- Clamps the wrist coupling of a prosthetic arm into the socket ring.
- Datum: the socket ring's face toward the hand; depths run into the ring.
- Socket ring: phenolic laminate, internal thread M44 × 1, 4.5 mm deep, with a 0.7 mm chamfer at its mouth.
- Coupling: a shoulder 42 mm across faces the hand at depth 3.5 mm. A neck 38.8 mm across stands forward from it through the part.
- The hand's wrist plate turns 0.5 mm in front of the datum, so nothing may stand proud.
- Load: 440 N static, pulling the coupling toward the hand.
- Fitted and released from the hand side, with the coupling in place.
- Sweat, −5 to 45 °C.
- 500 a year.

The pull is small for a thread this wide. The chamfers on this part and in the socket ring leave 2.2 mm of full thread, and the roots fill about three quarters of that length. 440 N over 0.75 × π × 42.9 × 2.2 = 222 mm² is 2.0 MPa, which is little for the laminate too, so 6061-T6 is ample and light. The ring is turned and threaded from tube, which wastes little metal, and anodised against sweat.

At 3.5 mm long it fills the space from the shoulder to the datum and ends flush, clear of the turning plate. The 39 mm bore passes the coupling's neck with 0.1 mm all round and leaves a bearing face on the shoulder of about 190 mm², or 2.3 MPa.

A 0.6 mm chamfer starts the thread. Two slots, 3 mm wide and 1 mm deep, cross the front face for a face spanner, because only that face can be reached.

The part in FreeCAD (millimetres):

```python
"""Coupling lock ring."""

import FreeCAD as App
import Part
from FreeCAD import Vector

RING_MOUTH = 39
LOCK_RING_D = 44
LOCK_RING_L = 3.5
SPANNER_SLOT = (3, 1)  # width and depth

bore = RING_MOUTH

width, depth = SPANNER_SLOT
ring = Part.makeCylinder(LOCK_RING_D / 2, LOCK_RING_L - 0.6)
ring = ring.fuse(Part.makeCone(LOCK_RING_D / 2, LOCK_RING_D / 2 - 0.6, 0.6, Vector(0, 0, LOCK_RING_L - 0.6)))
ring = ring.cut(Part.makeCylinder(bore / 2, LOCK_RING_L + 2, Vector(0, 0, -1)))
ring = ring.cut(Part.makeBox(60, width, depth, Vector(-30, -width / 2, 0)))

result = ring.removeSplitter()
Part.show(result)
```
